The barrel of a small air cylinder joins two end covers, holds the pressure and is the track for the piston. Take zero at the foot of the front cover's groove.

Requirements:
- Each cover has a 24.95 mm spigot with a groove. The groove's 45 degree flank falls to 22.4 mm diameter, with its foot at 0 on the front cover and 76.6 mm on the rear. A soft collar on each cover can be closed over whatever lies in the groove.
- O-rings seal at 2.6 to 4.6 and 72 to 74 mm, in a 25 mm bore. They measure 25.6 mm before entry, the piston seal 26 mm.
- The piston's plastic ring and rubber seal slide at up to 500 mm/s, greased once.
- A magnetic switch outside must sense a magnet in the piston; its band fits round bodies of 25 to 30 mm.
- 15 bar proof pressure, and end blows of about 1.9 kN along the axis.
- Wiped with water and detergent. 20,000 a year.

The switch rules out carbon steel, and the wiping asks for a metal that needs no coating. Stainless 316L meets both and is ductile enough to roll.

I saw drawn tube of 26.9 mm, hone it to 25 and polish it. The 0.95 mm wall sees 1.5 x 25 / (2 x 0.95) = 20 MPa of hoop stress at proof, and the blow adds 1,900 / 77 mm² = 25 MPa along the axis.

Both ends are rolled inwards at 45 degrees, down to 22.4 mm, so they lie on the grooves' flanks and need no thread in the thin wall. Before rolling, each mouth is bored out to 26.2 mm over 1.6 mm, which lets the 26 mm seal enter without being cut. After rolling this shows as a lip that thins to 0.35 mm at its tip. The bore stays straight under both O-rings.

The part in build123d (millimetres):

```python
"""Barrel. The tube with both ends rolled down onto the flanks of the covers' grooves.

The brief's zero, the foot of the front cover's groove, is at z = 19.2 here; +z runs to the rear cover.
"""

from math import cos, radians, sin, tan
from build123d import *

BORE, STROKE = 25, 50
TRAVEL = STROKE + 0.5  # the middle of the stroke's tolerance, +1/0
EDGE = 0.3  # chamfer on turned edges
BLOCK_L = 16
COLLAR_L = 2.5  # a 90 degree roller sinks a vee into it, which throws a ridge over the barrel's end
SPIGOT_D, SPIGOT_L, LEAD_IN = BORE - 0.05, 9, 0.7
ROLL_D, ROLL_SEAT, ROLL_ANGLE = 22.4, 0.7, 45  # groove whose flanks hold the barrel's lip both ways
BUMPER_PROUD = 0.75
PISTON_L = 13
BARREL_D = 26.9
FUNNEL_D, FUNNEL_L = 26.2, 1.6  # lead-in that opens wider than O-rings and piston seal
BARREL_Z = BLOCK_L + COLLAR_L
WALL = (BARREL_D - BORE) / 2
LIP_Z = BARREL_Z + ROLL_SEAT
FLANK_Z, KNEE_Z = (LIP_Z + (d - ROLL_D) / 2 / tan(radians(ROLL_ANGLE)) for d in (SPIGOT_D, BORE))
INNER_Z = BLOCK_L + SPIGOT_L
PISTON_Z = INNER_Z + BUMPER_PROUD + TRAVEL
BODY_L = PISTON_Z + PISTON_L + BUMPER_PROUD + INNER_Z
SPIGOT = [(SPIGOT_D / 2 - EDGE, INNER_Z), (SPIGOT_D / 2, INNER_Z - LEAD_IN), (SPIGOT_D / 2, FLANK_Z),
          (ROLL_D / 2, LIP_Z)]
ROLL_SIN, ROLL_COS = sin(radians(ROLL_ANGLE)), cos(radians(ROLL_ANGLE))
LIP = [(ROLL_D / 2 + back * ROLL_SIN + out * ROLL_COS, LIP_Z + back * ROLL_COS - out * ROLL_SIN)
       for back, out in ((0, (BARREL_D - FUNNEL_D) / 2), (FUNNEL_L, WALL))]


def half_section(*points):
    """A face of (radius, z) corners, to revolve about z."""
    with BuildSketch(Plane.XZ) as sketch:
        Polygon(*points, align=None)
    return sketch.sketch


end = [(BORE / 2, KNEE_Z), SPIGOT[-1], *LIP, (BARREL_D / 2, KNEE_Z - WALL * tan(radians(ROLL_ANGLE / 2)))]
with BuildPart() as part:
    revolve(half_section(*end, *[(r, BODY_L - z) for r, z in reversed(end)]))

result = part.part
```
